In a petrol-driven paint sprayer, a magnetic clutch's armature must turn the gearbox shaft and still slide along it; this part sits between them. Distances run from the face of the shaft's ball bearing, whose inner ring is 33.6 mm across and should be held by this part. The shaft is 20.04 mm in diameter there, with a 6 × 6 × 14 mm key sunk 3.5 mm and centred 11 mm out. The armature has an internal spline of module 2 with 20 teeth, open to 38 mm, lying 11 to 22.4 mm out when engaged. It moves 0.4 mm toward the bearing on release, where it must find a stop 22 mm out, and up to 2 mm the other way as the faces wear. Torque is 16 N m and can reach the clutch's 40 N m at 3600 rpm. We need 600 a year.

The armature slides each time the clutch works, so the teeth must resist wear. That calls for 16MnCr5, turned, broached and hobbed, then case hardened and ground in the bore.

The hub is 22 mm long: one end holds the bearing's inner ring and the other is the armature's stop. Its teeth are 14 mm long. With 11 mm engaged when new, 9 mm remain after 2 mm of wear. At 40 N m the 20 teeth share 40 / 0.020 = 2,000 N, or 100 N each on about 33 mm², so pressure is only 3 MPa, which hardened teeth bear with little wear.

The remaining 8 mm is a plain collar of 32 mm. This is under the teeth's 35 mm root, so the hob runs out clear, and it touches only the bearing's inner ring. The bore is 20 mm, a 0.04 mm press on the shaft, with a keyway right through. Over the keyway about 3 mm of collar is left.

The part in CadQuery (millimetres):

```python
"""Splined hub. Z = 0 is the armature's stop; Z runs toward the bearing, whose face is at Z = 22."""

from math import acos, cos, degrees, pi, radians, sin, tan
import cadquery as cq

S_HUB = 106
S_BEARING = 128
SPLINE = (2, 20)
BACKLASH = 0.1
SPLINE_FACE = 14
SMALL_SEAT = 20
SMALL_KEY = (6, 6, 14, 3.5)


def polar(r, angle):
    return r * cos(radians(angle)), r * sin(radians(angle))


def gear(module, teeth, backlash=BACKLASH):
    """A 20 degree involute outline with a tooth on +X."""
    pitch, pressure = module * teeth / 2, radians(20)
    base, root, tip = pitch * cos(pressure), pitch - module * 1.25, pitch + module

    def half(r):
        roll = acos(min(base / r, 1))
        return degrees((pi / 2 - backlash / module) / teeth + tan(pressure) - pressure - tan(roll) + roll)

    step = 360 / teeth
    radii = [base + (tip - base) * f for f in (0, 0.1, 0.3, 0.6, 1)]
    outline = cq.Workplane("XY").moveTo(*polar(root, -half(root)))
    for a in (k * step for k in range(teeth)):
        rising = [polar(r, a - half(r)) for r in radii]
        falling = [polar(r, a + half(r)) for r in reversed(radii)]
        outline = (
            outline.lineTo(*rising[0])
            .spline(rising[1:], includeCurrent=True)
            .threePointArc(polar(tip, a), falling[0])
            .spline(falling[1:], includeCurrent=True)
            .lineTo(*polar(root, a + half(root)))
            .threePointArc(polar(root, a + step / 2), polar(root, a + step - half(root)))
        )
    return outline.close()


def keyway_top(seat, key):
    return seat / 2 + key[1] - key[3] + 0.3


def keyed_bore(seat, key, length):
    top = keyway_top(seat, key)
    bore = cq.Workplane("XY").circle(seat / 2).extrude(length)
    keyway = cq.Workplane("XY").center(top / 2, 0).rect(top, key[0]).extrude(length)
    return bore.union(keyway)


length = S_BEARING - S_HUB
collar = cq.Workplane("XY").workplane(offset=SPLINE_FACE).circle(32 / 2).extrude(length - SPLINE_FACE)
hub = (
    gear(*SPLINE)
    .extrude(SPLINE_FACE)
    .union(collar)
    .cut(keyed_bore(SMALL_SEAT, SMALL_KEY, length))
)

result = hub
```
